This plate is where the customer's work meets a moving slide. The slide travels level, with its table up or lying on its side. Heights are from the slide's underside, widths from its middle plane, depths from the slide's front plate.

- Front plate: M5 threads at ±17, heights 34 and 51; 5 mm pins at ±27, height 42.5, standing 5 mm out.
- Work: M5 screws at ±27, heights 34 and 51; two 5 mm pins at ±34, height 42.5. Its back lies at depth 12 and its lower edge at height 24. One person must be able to rest it there while pinning it, and its corner may be sharp.
- Guard: a sheet channel, inner faces 80 apart, is held on both sides by three M2.5 screws at depth 3.5, heights 15.5, 34 and 52.5. Its front lip ends at height 12.5.

The work weighs 6 kg; the slide pushes with 95 N, at times 190 N. Dry chips fall on it. Make 1,000 a year.

Two hole patterns, a resting place and the guard's fixings meet in one plate. I mill it from 6061 flat bar in two set-ups, tap the sides in a jig, tumble and anodise it.

The plate is 80 mm wide, to fill the guard, and 12 thick. It spans heights 13 to 59, so it clears the guard's lip by 0.5 mm. Along the bottom a ledge stands 9 mm proud, with its top at height 23.8. With the table up, the work rests there while one person pins it. With the ledge's top at 24, ledge and pins both set the work's height, and a ledge 0.05 mm too high keeps the pins out of their holes. So it lies 0.2 mm lower, and the pins' chamfered ends lift the work into place. With the slide on its side, the ledge stands upright and carries nothing: two M5 studs, screwed into the work's threads first, must then hold the work while it is pinned. A groove 4 × 4 mm beside the ledge takes the work's sharp corner and leaves 8 mm of plate.

Screws to the front plate sink 5.5 mm deep, just below the work's face. Locating holes are 6 mm deep: the rear pair lies at ±27 and the work's at ±34, so they don't meet. One rear hole is oblong. The M5 threads for the work use the full 12 mm.

CAD program (CadQuery, mm):

```python
"""Tool plate. The work is pinned and screwed to its face, by two 5 H7 holes and four M5, and rests on its ledge until the pins lift it; the groove keeps the corner clear."""

import cadquery as cq

LEAD_IN = 0.3  # chamfer at the mouths of holes
TABLE_AT = 10
TABLE_L = 236
FRONT_PLATE_AT = TABLE_AT + TABLE_L
FRONT_PLATE_T = 9
TOOL_SCREW_X, TOOL_SCREW_YS, TOOL_PIN_X, TOOL_PIN_Y = 17, (17, 34, 51), 27, 42.5
TOOL_AT, TOOL_T, TOOL_W, TOOL_YS = FRONT_PLATE_AT + FRONT_PLATE_T, 12, 80, (13, 59)
LEDGE_H, LEDGE_OUT, LEDGE_RELIEF = 10.8, 9, 4  # its top stays 0.2 under the pinned work, so that the pins alone set the height
TOOL_WORK_PIN_X = 34
GUARD_SCREW_AT, GUARD_SCREW_YS = 258.5, (15.5, 34, 52.5)
PITCH = {2.5: 0.45, 3: 0.5, 4: 0.7, 5: 0.8, 6: 1}
CLEARANCE = {2.5: 2.9, 3: 3.4, 4: 4.5, 5: 5.5, 6: 6.6}
COUNTERBORE = {3: 6, 4: 7.5, 5: 9.5, 6: 11}
BOTH = (-1, 1)

PIN_DEEP = 6
PIN_OBLONG = 0.8
SLOT_PLAY = 0.03
TOOL_CLEAR = [(i * TOOL_SCREW_X, y) for y in TOOL_SCREW_YS[1:] for i in BOTH]
TOOL_PINS = [(TOOL_PIN_Y, i * TOOL_PIN_X) for i in BOTH]  # on the back, where x and y change places
TOOL_WORK_TAPS = [(i * TOOL_PIN_X, y) for y in TOOL_SCREW_YS[1:] for i in BOTH]
TOOL_WORK_PINS = [(i * TOOL_WORK_PIN_X, TOOL_PIN_Y) for i in BOTH]
TOOL_GUARD_TAPS = [(y, 0) for y in GUARD_SCREW_YS]


def ream(plate, plane, points):
    """Dowel holes (H7), drilled 1 further than they are reamed."""
    return (
        plate.copyWorkplane(cq.Workplane(plane))
        .pushPoints(points).hole(5, PIN_DEEP)
        .pushPoints(points).hole(5 - 0.2, PIN_DEEP + 1)
    )


# plate, ledge and groove
ledge_y = TOOL_YS[0] + LEDGE_H
plate = (
    cq.Workplane("YZ")
    .polyline([
        (TOOL_YS[0], 0),
        (TOOL_YS[1], 0),
        (TOOL_YS[1], TOOL_T),
        (ledge_y + LEDGE_RELIEF, TOOL_T),
        (ledge_y + LEDGE_RELIEF, TOOL_T - LEDGE_RELIEF),
        (ledge_y, TOOL_T - LEDGE_RELIEF),
        (ledge_y, TOOL_T + LEDGE_OUT),
        (TOOL_YS[0], TOOL_T + LEDGE_OUT),
    ])
    .close()
    .extrude(TOOL_W / 2, both=True)
)

# pin holes in the back, the second one oblong
plate = ream(plate, cq.Plane.named("YX"), TOOL_PINS)
plate = plate.faces("<Z").edges("%CIRCLE").chamfer(LEAD_IN)
slot = (
    cq.Workplane("XY")
    .center(TOOL_PIN_X, TOOL_PIN_Y)
    .slot2D(PIN_OBLONG + 5 + SLOT_PLAY, 5 + SLOT_PLAY)
    .extrude(PIN_DEEP)
)
plate = plate.cut(slot)

# holes in the face
face = cq.Plane.named("XY", origin=(0, 0, TOOL_T))
plate = (
    plate.copyWorkplane(cq.Workplane(face))
    .pushPoints(TOOL_CLEAR).cboreHole(CLEARANCE[5], COUNTERBORE[5], 5.5)
    .pushPoints(TOOL_WORK_TAPS).hole(5)
)
plate = ream(plate, face, TOOL_WORK_PINS)
mouths = cq.selectors.BoxSelector(
    (-TOOL_W / 2, TOOL_YS[0], TOOL_T - 0.1), (TOOL_W / 2, TOOL_YS[1], TOOL_T + 0.1)
)
plate = plate.edges("%CIRCLE").edges(mouths).chamfer(LEAD_IN)

# threads for the guard, in both ends
for i in BOTH:
    end = cq.Plane(origin=(i * TOOL_W / 2, 0, GUARD_SCREW_AT - TOOL_AT), xDir=(0, 1, 0), normal=(i, 0, 0))
    plate = (
        plate.copyWorkplane(cq.Workplane(end))
        .pushPoints(TOOL_GUARD_TAPS).hole(2.5, 7.5)
        .pushPoints(TOOL_GUARD_TAPS).hole(2.5 - PITCH[2.5], 7.5 + 3 * PITCH[2.5])
    )
plate = plate.faces("<X or >X").edges("%CIRCLE").chamfer(LEAD_IN)

result = plate
```
